On each side of a racing quadcopter's nose, a cover holds the flight camera and braces the open top of a C-shaped metal guard that it lies flat against. From the roof's pivot screw in side view, x toward the tail and y up, M3 screws pass through it into the guard at (0, 0) and (−20.9, 14.6) and into a spacer at (−8, −26.5); the camera's M2 pivot is at (−19.5, −8), with an M2 lock screw 9 mm above it when level, and must set from 20 to 40 degrees upward. A roof bracket slides on the outer face, the body's plate stack starts at x −3.5 between y −22 and −30, and a crash puts up to 150 N into the guard; the kit must be cheap, and 2,000 covers a year are wanted, the same for left and right.

All the work here is in the plane of the plate, so thin sheet is enough: 2 mm phenolic laminate, cheap and quickly routed. With plain through holes it fits either side.

The plate links the guard's two free ends. Even if one screw hole took the whole 150 N, the bearing pressure would be 150 / (3 × 2) = 25 MPa, which the laminate can stand.

The camera turns on a 2.4 mm hole. Its lock screw runs in a slot of the same width, on a 9 mm radius over 165 degrees, so the wanted 20 to 40 degrees lie well inside it.

The lower rear edge stops at x −4.3, 0.8 mm ahead of the plate stack. The spacer hole is 3.4 mm instead of 3.2, to give the last screw some play. Two short slots below the camera's pivot lighten the plate a little.

The part in CadQuery (millimetres):

```python
"""Side plate."""

import math
import cadquery as cq


def polar(radius, angle):
    return radius * math.cos(math.radians(angle)), radius * math.sin(math.radians(angle))


def turned(corners, angle, shift=0):
    """Corners (x, y, ...) moved along x by shift, then turned about the origin."""
    c, s = polar(1, angle)
    return [((x + shift) * c - y * s, (x + shift) * s + y * c, *rest) for x, y, *rest in corners]


PLATE_T = 2
M3_CLEAR = 3.2
M2_CLEAR = 2.4
TIE_SLOT_W = 2.2
SPACER_HOLE = 3.4  # in guard and side plate, with play for the last screw of each side
ROOF_ANGLE = 35
CLAMP_R = 25.5
CLAMP_AT = polar(CLAMP_R, 180 - ROOF_ANGLE)
SPACER_AT = (-8, -26.5)
CROWN = (-20.7, 19.1, 3.5)  # over the clamp screw, on guard and side plate
EYE_BACK, EYE_TOP = -21.8, 3.8  # along and above the roof's line
SIDE_BOTTOM, SIDE_HEEL_X, EAR = -31.7, -4.3, 3.2
SIDE_FRONT = [CROWN, (-32.9, 10.3, 3), (-24.2, SIDE_BOTTOM, 7), (-14, SIDE_BOTTOM, 30)]
SIDE_REAR = [(SIDE_HEEL_X, -30.6, 3.5), (SIDE_HEEL_X, -22.9, 3.5), (-10.2, -22.6, 1.5), (-4.5, -0.8, 1.5)]
SIDE_EAR = turned([(EAR, -EAR, 3), (EAR, EAR, 3), (-1.4, EAR, 3), (-5.5, 0, 3)], -ROOF_ANGLE)  # round the pivot
SIDE_EYE = turned([(EYE_BACK, 0, 1.5), (EYE_BACK, EYE_TOP, 2.2)], -ROOF_ANGLE)
CAMERA_AT = (-19.5, -8)
CAMERA_HOLE = M2_CLEAR  # the camera's own screws
LOCK_SLOT_R, LOCK_SLOT_FROM, LOCK_SLOT_SPAN = 9, -30, 165
SHORT_SLOTS_AT, SHORT_SLOT_L, SHORT_SLOT_ANGLE = [(-20, -14), (-22, -17.5)], 6, -33


def outline(corners):
    """A closed wire from corners (x, y, radius)."""
    points = [cq.Vector(x, y, 0) for x, y, _ in corners]
    sketch = cq.Workplane("XY")
    for i, (point, corner) in enumerate(zip(points, corners)):
        radius = corner[2]
        back = (points[i - 1] - point).normalized()
        ahead = (points[(i + 1) % len(points)] - point).normalized()
        half = back.getAngle(ahead) / 2
        start = point + back * (radius / math.tan(half))
        middle = point + (back + ahead).normalized() * (radius / math.sin(half) - radius)
        end = point + ahead * (radius / math.tan(half))
        sketch = sketch.lineTo(start.x, start.y) if i else sketch.moveTo(start.x, start.y)
        sketch = sketch.threePointArc((middle.x, middle.y), (end.x, end.y))
    return sketch.close()


lock_inner, lock_outer = LOCK_SLOT_R - CAMERA_HOLE / 2, LOCK_SLOT_R + CAMERA_HOLE / 2
lock_middle, lock_end = LOCK_SLOT_FROM + LOCK_SLOT_SPAN / 2, LOCK_SLOT_FROM + LOCK_SLOT_SPAN
lock = (
    cq.Workplane("XY", origin=(*CAMERA_AT, -PLATE_T))
    .moveTo(*polar(lock_outer, LOCK_SLOT_FROM))
    .threePointArc(polar(lock_outer, lock_middle), polar(lock_outer, lock_end))
    .tangentArcPoint(polar(lock_inner, lock_end), relative=False)
    .threePointArc(polar(lock_inner, lock_middle), polar(lock_inner, LOCK_SLOT_FROM))
    .tangentArcPoint(polar(lock_outer, LOCK_SLOT_FROM), relative=False)
    .close()
    .extrude(2 * PLATE_T)
)

plate = (
    outline([*SIDE_FRONT, *SIDE_REAR, *SIDE_EAR, *SIDE_EYE])
    .extrude(PLATE_T / 2, both=True)
    .cut(lock)
    .pushPoints(SHORT_SLOTS_AT)
    .slot2D(SHORT_SLOT_L, TIE_SLOT_W, SHORT_SLOT_ANGLE)
    .cutBlind(PLATE_T, both=True)
    .pushPoints([(0, 0), CLAMP_AT])
    .circle(M3_CLEAR / 2)
    .cutBlind(PLATE_T, both=True)
    .pushPoints([SPACER_AT])
    .circle(SPACER_HOLE / 2)
    .cutBlind(PLATE_T, both=True)
    .pushPoints([CAMERA_AT])
    .circle(CAMERA_HOLE / 2)
    .cutBlind(PLATE_T, both=True)
)

result = plate
```
